A loose cover is wanted for the back of a small gear shaft's bearings. It does two jobs: it clamps a 26 mm bush so that it can't turn, and it keeps a 22 mm bearing from sliding out of that bush.

Work from the point midway between two M4 threads, which are 36 mm apart in a flat aluminium face. The bush stands 0.2 mm proud of that face. The shaft's axis may lie anywhere within 0.8 mm of the midpoint, since the bush is turned to set the gears. On the shaft, just behind the bearing, turns a clip 16 mm across and about 1 mm thick; it must not rub. The shaft itself is 10 mm.

The gears are spur gears, so end thrust is small. 600 a year.

A flat plate is enough: the bush stands 0.2 mm proud, so two screws pull the plate down on it and friction holds the setting. I laser cut it from 3 mm mild steel, tumble off the edges and blacken it. Nothing needs machining.

The hole is the size that matters. With the shaft 0.8 mm off the middle, the clip's edge reaches 8.8 mm out, so a radius of 9.5 clears it. On the opposite side the bearing's rim comes in to 10.2 mm, and the plate still covers 0.7 mm of it. A 19 mm hole therefore suits every setting of the bush.

The outline is 28 × 48 mm with 8 mm corners. It covers the 26 mm bush and leaves metal round both screws. Their holes are 4.5 mm.

CAD program (FreeCAD, mm):

```python
"""Bearing cap."""

import FreeCAD as App
import Part
from FreeCAD import Vector

CLEAR = {4: 4.5, 5: 5.5}
CAP_T = 3
CAP_W = 28
CAP_HOLE_D = 19
CAP_SCREW_Y = 18
CAP_L, CAP_CORNER = 2 * CAP_SCREW_Y + 12, 8

cap = Part.makeBox(CAP_W, CAP_L, CAP_T, Vector(-CAP_W / 2, -CAP_L / 2, 0))
corners = [e for e in cap.Edges if abs(e.CenterOfMass.z - CAP_T / 2) < 1e-6]
cap = cap.makeFillet(CAP_CORNER, corners)

holes = [Part.makeCylinder(CAP_HOLE_D / 2, CAP_T)]
for y in (-CAP_SCREW_Y, CAP_SCREW_Y):
    holes.append(Part.makeCylinder(CLEAR[4] / 2, CAP_T, Vector(0, y, 0)))
cap = cap.cut(holes)

result = cap
Part.show(result)
```
